Background: a hobby-size servo gears its motor down in five spur stages. This is the compound gear next to the motor. Heights count from the boss on which it rests.

- It turns on a fixed 1.5 mm steel pin, in grease.
- Motor pinion: 9 teeth, module 0.3, profile shift +0.3, 5.7 mm away, from 0 to 1.9 mm.
- Wheel to be driven: 30 teeth, module 0.4, shift -0.3, 8 mm away, from 2.0 to 3.8 mm. It overhangs this gear.
- Another gear on the same pin starts at 4.0 mm.
- Pressure angle 25 degrees.
- Motor: 15,000 rpm unloaded, 9 mN m at stall. A thermistor beside it drops the torque at 70 C.
- Quiet running; 54,000 a year.

The centre distances settle the teeth: 29 at module 0.3 for the wheel and 10 at module 0.4 for the pinion. What remains is whether plastic will do. At stall the gear passes on 9 x 29/9 x 0.92 = 27 mN m, which is 13 N at the pinion's 2 mm radius. Over 1.8 mm of face that makes 18 MPa before the tooth-form factor, and about 54 MPa with a factor of 3 for form and notch. Acetal, which yields at about 65 MPa at room temperature, carries it with little to spare when cold. Near 70 C it yields at about 40 MPa, so a stall in a warm servo can bend the pinion's teeth: in acetal the gear misses. It must be moulded in unfilled PEEK, which still yields at about 75 MPa there and runs quietly on steel at over 4,600 rpm. The shape stays, in one piece.

The wheel is 1.7 mm thick and ends 0.3 mm under the overhanging one. The pinion rises 2.1 mm above it, to cover the driven wheel's full face, and stops 0.2 mm short of the next gear. Its profile is shifted outward by 0.3, which thickens the roots of so few teeth and leaves 0.85 mm between root and bore. The roots are fully rounded. The bore is reamed to 1.53 mm, for 0.03 mm of play.

CAD program (CadQuery, mm):

```python
"""First gear. The face of the boss lies at Z = 1.7 here, and the gear is drawn 0.1 above it."""

import math
import cadquery as cq

CASE_ROOF = 14.6
STAGES = [(0.5, 35, 12, 10.4, 13), (0.4, 30, 10, 8.5, 10.2), (0.4, 30, 10, 5.7, 8.3), (0.4, 30, 10, 3.7, 5.5), (0.3, 29, 9, 1.8, 3.5)]
PINION_TOPS = [12.9, 10.3, 8.4, 5.6, 3.6]
PRESSURE_ANGLE = 25
PROFILE_SHIFT = 0.3
BACKLASH = 0.04
CENTRES = [m * (wheel + pinion) / 2 for m, wheel, pinion, *_ in STAGES]
NEAR_PIN = -CENTRES[0]
FAR_PIN = NEAR_PIN - CENTRES[1]
MOTOR_Y = FAR_PIN - CENTRES[4]
GEAR_AXES = [0, NEAR_PIN, FAR_PIN, NEAR_PIN, FAR_PIN, MOTOR_Y]
GEAR_PINS = {NEAR_PIN: (2, 18, -2.7, 4.8), FAR_PIN: (1.5, 14, 0.8, 4.2)}
GEAR_PLAY = 0.03


def teeth(z, module, count, shift):
    """Involute teeth with fully rounded roots, the first on +X."""
    pressure, r = math.radians(PRESSURE_ANGLE), module * count / 2
    base, root, tip = r * math.cos(pressure), r - module * (1.25 - shift), r + module * (shift + (0.9 if shift > 0 else 1))
    involute = lambda a: math.tan(a) - a
    half = lambda at: (math.pi / 2 + 2 * shift * math.tan(pressure)) / count - BACKLASH / (4 * r) + involute(pressure) - involute(math.acos(min(base / at, 1)))
    foot, pitch = max(base, root + module / 4), 2 * math.pi / count
    middle = (foot + tip) / 2
    polar = lambda at, angle: (at * math.cos(angle), at * math.sin(angle))
    gear = cq.Workplane("XY", origin=(0, 0, z)).moveTo(*polar(foot, -half(foot)))
    for k in range(count):
        gear = (
            gear.threePointArc(polar(middle, k * pitch - half(middle)), polar(tip, k * pitch - half(tip)))
            .lineTo(*polar(tip, k * pitch + half(tip)))
            .threePointArc(polar(middle, k * pitch + half(middle)), polar(foot, k * pitch + half(foot)))
            .threePointArc(polar(root, (k + 0.5) * pitch), polar(foot, (k + 1) * pitch - half(foot)))
        )
    return gear.close()


def wheel(stage):
    module, count, _, low, high = STAGES[stage]
    return teeth(low, module, count, -PROFILE_SHIFT).extrude(high - low)


def pinion(stage, low):
    module, _, count, *_ = STAGES[stage]
    return teeth(low, module, count, PROFILE_SHIFT).extrude(PINION_TOPS[stage] - low)


def gear_bore(stage):
    return GEAR_PINS[GEAR_AXES[stage]][0] + GEAR_PLAY


stage = 4
stock = 0

bore = cq.Workplane("XY").circle((gear_bore(stage) - 2 * stock) / 2).extrude(CASE_ROOF)
result = wheel(stage).union(pinion(stage - 1, STAGES[stage][4])).cut(bore)
```
